The 460 V motor of a coolant pump has its copper coils in the slots of a steel core. This part insulates one coil side from the steel. Radii count from the motor's axis.

- Core: 90 mm long, with 24 slots and sharp stamped edges at both ends.
- Slot: from radius 31 to 42.9 mm, 4.6 mm wide at the inner end. Its sides spread by 7.5° each and run into a round bottom of 3.4 mm radius. A 2.4 mm neck opens to the bore.
- Coil side: 70 turns of 0.71 mm enamelled wire, drawn in through the neck after this part is in place.
- A separate wedge, drawn in with the coil, closes the neck and laps 3 mm inside this part along both sides.
- Beyond each end of the core, 24 mm is free for this part and the coil's turns.
- Insulation class F, 155 °C.
- 240,000 a year.

The liner must cover the steel along the coil's sides and back, yet take little of the slot. It is a channel of 0.25 mm aramid paper, which stands 155 °C, cut and folded hot over a form so that it keeps its shape while the coil is drawn in.

- **Section:** it follows the slot's two sides and round bottom. It takes about 7 mm² of the slot's 67 mm², which leaves the rest for the coil and the wedge.
- **Open side:** it ends at radius 31 mm, where the neck begins, so the wires can enter. The wedge closes this side and laps both legs, leaving no bare steel beside the coil.
- **Length:** 96 mm, so 3 mm stands out at each end of the core. These cuffs keep the wire off the sharp edges where the coil begins to turn, and put 3 mm of paper surface between copper and steel.

The model, in OpenSCAD:

```openscad
// Slot liner.

$fn = 96;

CORE_L = 90;
SLOTS = 24;
SLOT_FOOT = 31;
SLOT_CENTRE = 39.5;
SLOT_R = 3.4;
LINER_T = 0.25;
CUFF = 3;

ARC_STEPS = 52;
eps = 0.01;

// A round-bottomed slot along +X, between parallel teeth.
module stator_slot(inset = 0, start = SLOT_FOOT) {
    radius = SLOT_R - inset;
    half = 180 / SLOTS;
    x = SLOT_CENTRE - radius * sin(half);
    y = radius * cos(half);
    foot = y - (x - start) * tan(half);
    sweep = 90 + half;

    polygon([
        [start, -foot],
        for (i = [0 : ARC_STEPS])
            let (a = sweep * (2 * i / ARC_STEPS - 1))
                [SLOT_CENTRE + radius * cos(a), radius * sin(a)],
        [start, foot]
    ]);
}

module liner() {
    linear_extrude(height = CORE_L + 2 * CUFF)
        difference() {
            stator_slot();
            stator_slot(LINER_T, SLOT_FOOT - eps);
        }
}

liner();
```
